On a litter-collecting catamaran, this piece steers floating litter from the starboard bow towards a conveyor in the channel, while the water passes through. Take the upright line on the hull where its bow face turns 23° into its inboard side, with zero height at the hull's joint.

The piece is held by M6 screws at heights 35 and 75, 86 mm forward of that line on the bow face and 461 mm aft of it on the inboard side. Its innermost edge must stand 326 mm aft and 230 mm into the channel. There it carries a rubber flap on three M5 screws at heights −160, −80 and 0, 18 mm forward of the edge. Litter floats between −180 and 110. At 1 m/s the water presses with up to 70 N, in salt. Twelve a year.

The inner edge stands 230 mm off the hull, so a single flat would flap. I fold one sheet into a triangle with the hull: a foot on the bow face, a long flat that steers the litter, a sharp bend at the inner edge, a stay back to the hull and a second foot. Three bends make it stiff without welding.

3 mm 5052 bends well at a 4 mm radius, and anodising protects it in salt water. It is 290 mm high, covering the whole band in which litter floats.

The long flat has 68 level slots of 84 × 10 mm. They open about 43% of it to the water and stop anything thicker than 10 mm. The stay only has to hold the edge, so it is cut out to a frame with a 33 mm rim and lets the water through. Each foot is 62 mm wide, with its two screws on the middle line.

The model, in CadQuery:

```python
"""Starboard guide screen."""

import math
import cadquery as cq

HULL_DRAFT = 2
FUNNEL_ANGLE = 23
CLEAR = {3: 3.4, 4: 4.5, 5: 5.5, 6: 6.6, 8: 9, 10: 11}
SLOPE = math.tan(math.radians(HULL_DRAFT))
SCREEN_Z, SCREEN_T, SCREEN_ROWS, SCREEN_RIM = (-180, 110), 3, (35, 75), 22  # up from the sheer
SCREEN_FEET, SCREEN_FOOT, SCREEN_APEX = (55, 430), 62, (326, -230)  # from the bow's shoulder; the apex stands beside the conveyor's foot
LOUVRE, LOUVRE_PITCH, LOUVRE_COUNT = (84, 10), (94, 15), (4, 17)
FLAP_LAP = 36
FLAP_SCREWS = (-160, -80, 0)


def folded(path, thickness, radius, low, high):
    """A bent sheet from low to high, whose right-hand face follows path."""
    spots, near, far = [cq.Vector(*p) for p in path], [], []
    inner, outer = [], []
    for k, spot in enumerate(spots):
        come = (spots[max(k, 1)] - spots[max(k, 1) - 1]).normalized()
        go = (spots[k + 1] - spot).normalized() if k + 1 < len(spots) else come
        turn = math.atan2(come.cross(go).z, come.dot(go))
        left = cq.Vector(-(come + go).y, (come + go).x).normalized()
        other = spot + left * (thickness / math.cos(turn / 2))
        near.append((spot.x, spot.y))
        far.append((other.x, other.y))
        if abs(turn) > 1e-6:
            inner.append(far[-1] if turn > 0 else near[-1])
            outer.append(near[-1] if turn > 0 else far[-1])

    sheet = cq.Workplane("XY", origin=(0, 0, low)).polyline(near + far[::-1]).close().extrude(high - low)
    for corners, bend in ((inner, radius), (outer, radius + thickness)):
        edges = [
            sheet.edges(cq.selectors.NearestToPointSelector((x, y, (low + high) / 2))).val()
            for x, y in corners
        ]
        sheet = sheet.newObject(edges).fillet(bend)
    return sheet


def screen_path():
    """The starboard screen's corners, from aft: a foot on the inboard side, the apex, a foot on the funnel."""
    turn = math.acos((math.cos(math.radians(FUNNEL_ANGLE)) + SLOPE ** 2) / (1 + SLOPE ** 2))
    fore, aft = SCREEN_FEET
    return [(aft + SCREEN_FOOT, 0), (aft, 0), SCREEN_APEX, *[(-s * math.cos(turn), s * math.sin(turn)) for s in (fore, fore + SCREEN_FOOT)]]


def screen_face(number, height=sum(SCREEN_Z) / 2):
    """The middle of one of the screen's four flats; x is up, z points into the channel."""
    (x0, y0), (x1, y1) = screen_path()[number:number + 2]
    return cq.Plane(
        origin=((x0 + x1) / 2, (y0 + y1) / 2, height),
        xDir=(0, 0, 1),
        normal=(y0 - y1, x1 - x0, 0),
    )


def opening(length, width, radius):
    """A cutter with rounded corners, reaching through the sheet."""
    return cq.Workplane("XY").box(length, width, 2 * (SCREEN_T + 1)).edges("|Z").fillet(radius).val()


def make_starboard_guide_screen():
    low, high = SCREEN_Z
    path = screen_path()
    screen = folded(path, SCREEN_T, 4, low, high)

    louvre = opening(*LOUVRE[::-1], 2)
    louvres = (
        cq.Workplane(screen_face(2))
        .center(0, FLAP_LAP / 2)
        .rarray(*LOUVRE_PITCH[::-1], *LOUVRE_COUNT[::-1])
        .eachpoint(lambda loc: louvre.moved(loc), True)
    )
    screen = screen.cut(louvres)

    # the stay behind it is an open frame
    window = opening(high - low - 3 * SCREEN_RIM, math.dist(*path[1:3]) - 3 * SCREEN_RIM, SCREEN_RIM)
    screen = screen.cut(cq.Workplane(obj=window.moved(screen_face(1).location)))

    for foot in (0, 3):
        screen = screen.cut(
            cq.Workplane(screen_face(foot, 0))
            .pushPoints([(height, 0) for height in SCREEN_ROWS])
            .circle(CLEAR[6] / 2)
            .extrude(SCREEN_T + 1, both=True)
        )

    flap_y = (FLAP_LAP - math.dist(*path[2:4])) / 2
    return screen.cut(
        cq.Workplane(screen_face(2, 0))
        .pushPoints([(height, flap_y) for height in FLAP_SCREWS])
        .circle(CLEAR[5] / 2)
        .extrude(SCREEN_T + 1, both=True)
    )


result = make_starboard_guide_screen()
```
